Please design the panel that closes the back of a soldering robot's base and carries its connections. We need 400 a year. Datum: middle of the base's rear face at bench level, x to the right seen from the front, z up.

- Frame: side profiles from x ±295 to ±325, z 20 to 135, with M5 threads at x ±304, z 60 and 104.
- Mains inlet: body 28 × 31 mm at (250, 80), M3 screws 20 mm above and below.
- Fan: 60 mm square at (30, 75), M4 screws on a 50 mm square, air passage 57 mm across.
- Air regulator: at (−160, 85), M3 screws 26 mm to each side.
- Leads: 12 mm grommets at x −270 and −245, an M12 gland at x −220, all at z 100.
- M4 press-in earth stud at (215, 45).

Tables pass overhead from z 165. The mains plug is pushed and pulled by hand. Fingers must not reach the fan.

Everything here mounts on one plane, so the panel is a flat laser-cut sheet, 650 × 115 mm, that covers the ends of both side profiles. I choose 1.52 mm DC01 steel: it takes a press-in earth stud and keeps the zinc coat as its only finish. The stud needs a 4 mm hole.

The inlet window is 28.5 × 31.5 mm, half a millimetre over the body. Its centre is 54 mm from the line of the right-hand frame screws, so the push of the plug goes into the frame over a short span.

The fan's guard is cut into the sheet, which saves a separate grille. Seven slots, 4 mm wide at 7 mm pitch, follow the round passage and leave 3 mm bars. They open about 1,200 mm², and 4 mm is too narrow for a finger. The two grommets and the gland share one hole size, 12.1 mm.

CAD program (build123d, mm):

```python
"""Rear panel. x and z are as in the brief, but y = 0 lies 135 mm in front of the base's rear face."""

from build123d import *

RIGHT = (1, 0, 0)
BACK = (0, 1, 0)
FRONT = (0, -1, 0)
UP = (0, 0, 1)
CUT = Mode.SUBTRACT
CLEAR = {3: 3.4, 4: 4.5, 5: 5.5, 6: 6.6, 8: 9}
GA16 = 1.52


class Spots:
    """A pattern of holes: their mouths, and the way that the face looks."""

    def __init__(self, way, points):
        self.way, self.points = Vector(way), [Vector(p) for p in points]

    def deeper(self, depth):
        return Spots(self.way, [p - self.way * depth for p in self.points])

    def opposite(self, depth):
        """The same holes from the far face of a wall."""
        return Spots(-self.way, self.deeper(depth).points)

    def on(self, *frames):
        """The pattern as it lies in the frames' parent."""
        way = Plane(frames[0]).from_local_coords(self.way) - frames[0].position
        return Spots(way, [Plane(f).from_local_coords(p) for f in frames for p in self.points])

    def seats(self, *frames):
        return [f * Location(Plane(p, z_dir=self.way)) for f in frames or [Location()] for p in self.points]


def pairs(u, v):
    """The four corners of a centred rectangle of half sizes u and v."""
    return [(a * u, b * v) for a in (-1, 1) for b in (-1, 1)]


BASE_HALF = 325
BASE_REAR = 135
BASE_LOW = 20
DECK_TOP = 135
SIDE_PORTS = [(304, 60), (304, 104)]
REAR_SCREWS = Spots(BACK, [(s * x, BASE_REAR + GA16, z) for s in (-1, 1) for x, z in SIDE_PORTS])
INLET_AT, FAN_AT, REGULATOR_AT = (250, 80), (30, 75), (-160, 85)
FAN_SCREWS = Spots(BACK, [(FAN_AT[0] + u, BASE_REAR + GA16, FAN_AT[1] + v) for u, v in pairs(25, 25)])
INLET_SCREWS = Spots(BACK, [(INLET_AT[0], BASE_REAR + GA16 + 3, INLET_AT[1] + v) for v in (-20, 20)])
REGULATOR_SCREWS = Spots(BACK, [(REGULATOR_AT[0] + u, BASE_REAR + GA16 + 3, REGULATOR_AT[1]) for u in (-26, 26)])
REAR_GROMMETS, REAR_GLAND = (Spots(BACK, [(x, BASE_REAR + GA16, 100) for x in xs]) for xs in ((-270, -245), (-220,)))
REAR_EARTH = Spots(FRONT, [(215, BASE_REAR + GA16, 45)])
GROMMET_HOLE = 12.1
STUD_HOLE = 4


def across(way, at):
    """The sketch plane square to an axis: its coordinates are (y, z), (x, z) or (x, y)."""
    return {RIGHT: Plane.YZ.offset(at), BACK: Plane.XZ.offset(-at), UP: Plane.XY.offset(at)}[way]


def rect(u0, u1, v0, v1, r=0, mode=Mode.ADD):
    with Locations(((u0 + u1) / 2, (v0 + v1) / 2)):
        RectangleRounded(abs(u1 - u0), abs(v1 - v0), r, mode=mode) if r else Rectangle(abs(u1 - u0), abs(v1 - v0), mode=mode)


def holes(spots, d, depth, mode=CUT):
    with Locations(*spots.seats()):
        Cylinder(d / 2, depth, align=(Align.CENTER, Align.CENTER, Align.MAX), mode=mode)


with BuildPart() as p:
    with BuildSketch(across(BACK, BASE_REAR + GA16)):
        rect(-BASE_HALF, BASE_HALF, BASE_LOW, DECK_TOP, 2)
        with Locations(INLET_AT):
            RectangleRounded(28.5, 31.5, 2, mode=CUT)
        for v, long in ((-21, 30), (-14, 44), (-7, 52), (0, 55), (7, 52), (14, 44), (21, 30)):
            with Locations((FAN_AT[0], FAN_AT[1] + v)):
                SlotOverall(long, 4, mode=CUT)
    extrude(amount=GA16)
    holes(REAR_SCREWS, CLEAR[5], GA16)
    holes(FAN_SCREWS, CLEAR[4], GA16)
    holes(INLET_SCREWS.deeper(3), CLEAR[3], GA16)
    holes(REGULATOR_SCREWS.deeper(3), CLEAR[3], GA16)
    holes(REAR_GROMMETS, GROMMET_HOLE, GA16)
    holes(REAR_GLAND, GROMMET_HOLE, GA16)
    holes(REAR_EARTH.deeper(-GA16), STUD_HOLE, GA16)

result = p.part
```
